Design the joint plate between a loader's vertical ram and its gripper. Positions are from the ram's axis. Above is the ram's end, 190 mm square, with eight M10 screw ports at (±83, ±83), (±83, 0) and (0, ±83). Below is the gripper's flat steel flange. Its four M10 screws come up from underneath at (±113, ±45) and reach 20 mm past the flange. Two 10 mm dowels, ground to m6, stand 15 mm proud of it at (±113, 0). The flange must meet a flat face, with nothing standing out.

Gripper and board weigh 215 kg. Expect 3.2 kN downward while lifting, and 1.1 kN sideways at 250 mm below in a hard stop. The plate rides on the ram, so weight counts. The gripper comes off for service and must return to the same place. 60 a year.

The two screw patterns don't overlap. The gripper's screws stand 18 mm outside the ram's sides, so a single plate can take both, bolted up into the ram first and then to the gripper.

I make it 260 × 190 × 20 mm from 6061-T6 tooling plate, which is flat as bought and light. It is laser-cut, then drilled in a jig. Eight counterbores in the lower face, 18 mm wide and 11 deep, sink the ram screws' heads and leave 9 mm of metal under them. The four M10 threads go right through, so the screws have 20 mm of engagement, twice their diameter, which aluminium needs. A reamed hole and a slot take the dowels and bring the gripper back to its place. Two round H7 holes would jam: such a hole leaves an m6 dowel 0.009 mm of play at most and may grip it by 0.015 mm, and two round ones 226 mm apart allow no error in their distance. So the hole at (-113, 0) is reamed to between 10.02 and 10.04 mm, which leaves 0.005 to 0.034 mm of play, and the one at (113, 0) is a milled slot of that width, 11 mm long in x. Their 0.5 mm lead-ins are in the lower face, where the dowels enter.

The hard stop puts about 2.3 kN on one end, 30 mm beyond the ram's outer screws. That is under 10 MPa of bending.

The model, in CadQuery:

```python
"""Ram foot."""

import cadquery as cq

RAM_W = 190
RAM_PORT = 83
RAM_FOOT = (260, RAM_W, 20)
YOKE_SCREWS = (113, 45)
DOWEL_HOLE_D = 10.03  # 10.02 to 10.04, so that the m6 dowels slide
DOWEL_SLOT_L = 11  # takes up any error in the distance of the two dowels
LEAD_IN = 0.5
CLEARANCE = {4: 4.5, 5: 5.5, 6: 6.6, 8: 9, 10: 11, 12: 13.5, 16: 17.5}


def corners(x, y):
    return [(i * x, j * y) for i, j in ((-1, -1), (1, -1), (1, 1), (-1, 1))]


RAM_CORNER_PORTS = corners(RAM_PORT, RAM_PORT)
RAM_PORTS = RAM_CORNER_PORTS + [(RAM_PORT, 0), (0, RAM_PORT), (-RAM_PORT, 0), (0, -RAM_PORT)]
YOKE_DOWELS = [(side * YOKE_SCREWS[0], 0) for side in (-1, 1)]

foot = (
    cq.Workplane("XY")
    .box(*RAM_FOOT, centered=(True, True, False))
    .edges("|Z")
    .fillet(8)
    .faces("<Z")
    .workplane(origin=(0, 0, 0))
    .pushPoints(YOKE_DOWELS[1:])
    .slot2D(DOWEL_SLOT_L, DOWEL_HOLE_D)
    .cutThruAll()
)

# the slot's lead-in, in the lower face
slot_x, slot_y = YOKE_DOWELS[1]
foot = (
    foot.faces("<Z")
    .edges(
        cq.selectors.BoxSelector(
            (slot_x - DOWEL_SLOT_L, slot_y - DOWEL_SLOT_L, -1),
            (slot_x + DOWEL_SLOT_L, slot_y + DOWEL_SLOT_L, 1),
        )
    )
    .chamfer(LEAD_IN)
)

result = (
    foot.faces(">Z")
    .workplane(origin=(0, 0, RAM_FOOT[2]))
    .pushPoints(corners(*YOKE_SCREWS))
    .hole(10)
    .faces("<Z")
    .workplane(origin=(0, 0, 0))
    .pushPoints(YOKE_DOWELS[:1])
    .cskHole(DOWEL_HOLE_D, DOWEL_HOLE_D + 2 * LEAD_IN, 90)
    .faces("<Z")
    .workplane(origin=(0, 0, 0))
    .pushPoints(RAM_PORTS)
    .cboreHole(CLEARANCE[10], 18, 11)
)
```
